Two of these latches hold a salad spinner's lid on its bowl, so 400,000 are needed a year. Take the centre of the lid's 3.6 mm axle as datum; the pin is free over 14.3 mm of its length. The bowl's axis is 116 mm inboard. Its flange ends 4.1 mm outboard, with its underside 9.2 mm down. Ten ribs, 36° apart and 2.4 mm thick, stand below the flange out to 119.4 mm from the bowl's axis; the latch must catch them to stop the lid turning under 2.6 N m. The lid's pocket is 35 mm wide, reaches 49.5 mm inboard and has its floor 7 mm down. A window in that floor starts 13 mm inboard, at a ledge 8.1 to 9 mm down. The lid's edge, 4.6 mm outboard, is the closed stop. Each latch bears 28 N of lift, and 20 N of prying at its inner end. A thumb must release it with at most 25 N, in wet use and washing at 55 °C.

The latch must snap on, spring and slide, so I mould it in acetal. It is a rocker: a thumb pad inboard, a hook outboard. Pressing the pad through 19° swings the hook about 0.7 mm clear of the flange.

Closed, the hook reaches 2.6 mm under the flange. Its face slopes by only 15.5°, so the flange's load passes outboard of the axle and draws the hook shut. Four notches, 4° apart, take a rib of the bowl; otherwise a rib meets the hook's end.

A leaf 1.1 mm thick and 24 mm wide hangs under the pad. Its nose clicks over the window's ledge and holds the latch at both ends of its travel. I slant it by 25° to follow the nose's path.

The knuckle's saddle sits on top of the axle and takes the lift. A thin jaw snaps close below it, so the latch can't ride up. The pad thickens from about 2 to 3.2 mm toward the axle, where prying bends it most. Two slides form the hook's face, knuckle and leaf.

The model, in FreeCAD:

```python
"""Clip."""

from math import cos, radians, sin, tan
import FreeCAD as App
import Part
from FreeCAD import Vector

PLAY = 0.15
DRAFT = 0.6
CORNER = 0.6  # radius in inside corners
POCKET_Z = 0
AXLE_X, AXLE_Z, AXLE_D = 116, 7, 3.6
STOP_X = 120.6
DETENT_EDGE = 0.3
CLIP_W, PAD_TIP, CLIP_EDGE = 34, -39.5, 0.4
CLIP_OPEN = 19  # pressing the pad rocks the hook clear of the flange
CLIP_OUTSIDE = [(PAD_TIP - 1, 9.2), (-20, 6.7, -0.3, 5.4), (4.8, 3, 6.8, -2), (6.9, -6), (6.6, -10, 5.7, -13.5)]
LEG_X = STOP_X - AXLE_X
HOOK_FACE = [(LEG_X, -9.1), (2.8, -9.6), (1.5, -10.3), (0, -10.5)]  # so slight a slope that the load draws the clip shut, then a ramp that leads it under the flange
HOOK_R, NOTCH_R, NOTCHES, NOTCH_ANGLE = 117.5, 120.4, 4, 4  # about the bowl's axis; a rib of the bowl finds a notch or meets the hook's end
HOOK_LEAD = [(HOOK_R - 0.5, -10.7), (121.2, -14.5)]  # lead-in, as (radius, up)
CLIP_INSIDE = [(PAD_TIP - 2, 7.3), (-20, 4.4, 0.6, 2.2), (3, 1.4, LEG_X, -2.3), *HOOK_FACE, (0, -14.5)]  # the pad thickens toward the axle
DIMPLE_X, DIMPLE_Z, DIMPLE_R = -29, 7.1, 40
LIP_INSET, LIP_W, LIP_END = 0.8, 1.4, -22
KNUCKLE_W, KNUCKLE_BLEND, SADDLE_R, JAW_T, JAW_BARB = 14, 1.5, AXLE_D / 2 + PLAY, 1, 0.7
SADDLE = [(-4.3, 4), (-3.6, -2.6), (-2.3, -2.6), (-SADDLE_R, -1.9), (-SADDLE_R, 0), (-0.707 * SADDLE_R, 0.707 * SADDLE_R, 0, SADDLE_R)]  # takes the hook's load
JAW = [(SADDLE_R, SADDLE_R), (SADDLE_R, -0.7), (SADDLE_R - JAW_BARB, -1.5), (SADDLE_R - JAW_BARB, -1.8), (2.1, -3.6),
       (SADDLE_R + JAW_T, -3.6), (SADDLE_R + JAW_T, 3)]  # snaps close under the axle, so the clip can't ride up
LEAF_X, LEAF_ROOT, LEAF_TILT, LEAF_T, LEAF_W = -18.2, 4.2, 25, 1.1, 24  # detent leaf, slanted along its nose's path
NOSE = [(0, -8), (-1.9, -12), (0.2, -13.8), (LEAF_T, -13.8)]  # from the leaf's root: its lower slope holds the clip shut, its upper one open


def lean(height, angle=DRAFT):
    return height * tan(radians(angle))


def outline(*points):
    """A closed outline of lines and arcs."""
    first = last = Vector(*points[0])
    edges = []
    for p in points[1:]:
        end = Vector(*p[-2:])
        if len(p) == 4:
            edges.append(Part.Arc(last, Vector(*p[:2]), end).toShape())
        else:
            edges.append(Part.LineSegment(last, end).toShape())
        last = end
    edges.append(Part.LineSegment(last, first).toShape())
    return Part.Wire(edges)


def rounded(before, corner, after, radius):
    """The points of an outline that round off a corner."""
    p = Vector(*corner)
    u = (Vector(*before) - p).normalize()
    v = (Vector(*after) - p).normalize()
    half = u.getAngle(v) / 2
    start, end = (p + d * (radius / tan(half)) for d in (u, v))
    middle = p + (u + v).normalize() * (radius / sin(half) - radius)
    return [(start.x, start.y), (middle.x, middle.y, end.x, end.y)]


def upright(shape):
    """Turns a profile's y up to z."""
    return shape.rotated(Vector(0, 0, 0), Vector(1, 0, 0), 90)


def across(*points):
    """An outline in x and z, drawn out over more than the clip's width."""
    face = Part.Face(outline(*points)).translated(Vector(0, 0, -CLIP_W))
    return upright(face.extrude(Vector(0, 0, 2 * CLIP_W)))


def slot(length, width, z, height):
    """An upright prism with round ends."""
    r = width / 2
    x = length / 2 - r
    wire = outline((-x, r), (-x - r, 0, -x, -r), (x, -r), (x + r, 0, x, r))
    return Part.Face(wire).extrude(Vector(0, 0, height)).translated(Vector(0, 0, z))


def drafted(wire, width):
    """A clip's profile drawn out to both sides, with draft from the middle."""
    end = wire.makeOffset2D(-lean(width / 2), join=2).Wires[0]
    low, high = (end.translated(Vector(0, 0, z)) for z in (-width / 2, width / 2))
    return upright(Part.makeLoft([low, wire, high], True, True))


def edges_within(shape, low, high):
    """The edges with their centre in a box."""
    box = App.BoundBox(*low, *high)
    return [e for e in shape.Edges if box.isInside(e.CenterOfMass)]


lip_z = (POCKET_Z - AXLE_Z - (PAD_TIP + LIP_INSET) * sin(radians(CLIP_OPEN))) / cos(radians(CLIP_OPEN))  # meets the pocket's floor when open
leaf = outline((0, 1), NOSE[0], *rounded(*NOSE[:3], DETENT_EDGE), *NOSE[2:], (LEAF_T, 1))
zigzag = []
for k in range(-NOTCHES, NOTCHES + 1):
    r, angle = NOTCH_R if k % 2 else HOOK_R, radians(k * NOTCH_ANGLE / 2)
    zigzag.append((r * cos(angle), r * sin(angle)))

clip = across(*CLIP_OUTSIDE, (PAD_TIP - 1, CLIP_OUTSIDE[-1][-1]))
clip = clip.common(slot(-2 * PAD_TIP, CLIP_W, -20, 40))
rim = [e for e in clip.Edges if not isinstance(e.Curve, Part.Line) and e.CenterOfMass.z > 0]
clip = clip.makeChamfer(CLIP_EDGE, rim)
inside = outline((10, CLIP_INSIDE[-1][1]), (10, 12), (PAD_TIP - 2, 12), *CLIP_INSIDE)
clip = clip.common(drafted(inside, CLIP_W + 1))

# teeth of the hook, and the lead-in below them
teeth = outline((zigzag[0][0] - 4, -CLIP_W), *zigzag, (zigzag[0][0] - 4, CLIP_W))
teeth_end = teeth.makeOffset2D(lean(5), join=2).Wires[0].translated(Vector(0, 0, -5))
teeth_cut = Part.makeLoft([teeth, teeth_end], True, True)
clip = clip.cut(teeth_cut.translated(Vector(-AXLE_X, 0, HOOK_FACE[0][1])))
(lead_r1, lead_z1), (lead_r2, lead_z2) = HOOK_LEAD
lead = Part.makeCone(lead_r1, lead_r2, lead_z1 - lead_z2, Vector(-AXLE_X, 0, lead_z1), Vector(0, 0, -1))
clip = clip.cut(lead)

# lip under the thumb pad
lip = slot(-2 * (PAD_TIP + LIP_INSET), CLIP_W - 2 * LIP_INSET, lip_z, 5)
lip = lip.cut(slot(-2 * (PAD_TIP + LIP_INSET + LIP_W), CLIP_W - 2 * (LIP_INSET + LIP_W), lip_z, 5))
lip = lip.common(across((PAD_TIP, 0), (LIP_END, 0), (LIP_END, 5.5), (PAD_TIP, 8)))
clip = clip.fuse(lip)
dimple = upright(Part.makeSphere(DIMPLE_R))
clip = clip.cut(dimple.translated(Vector(DIMPLE_X, 0, DIMPLE_Z + DIMPLE_R)))

clip = clip.fuse(drafted(outline(*SADDLE, *JAW), KNUCKLE_W))
knuckle_root = edges_within(clip, (-4.6, -KNUCKLE_W / 2, 2.3), (-3.7, KNUCKLE_W / 2, 3.1))
clip = clip.makeFillet(KNUCKLE_BLEND, knuckle_root)  # where the pad's load enters the knuckle

leaf = drafted(leaf, LEAF_W).rotated(Vector(0, 0, 0), Vector(0, -1, 0), LEAF_TILT)
clip = clip.fuse(leaf.translated(Vector(LEAF_X, 0, LEAF_ROOT)))
leaf_root = edges_within(
    clip, (LEAF_X - 0.6, -LEAF_W / 2 + 2, LEAF_ROOT - 0.6), (LEAF_X + LEAF_T + 0.8, LEAF_W / 2 - 2, LEAF_ROOT + 0.6)
)
clip = clip.makeFillet(CORNER, leaf_root)  # root of the leaf

result = clip
Part.show(result)
```
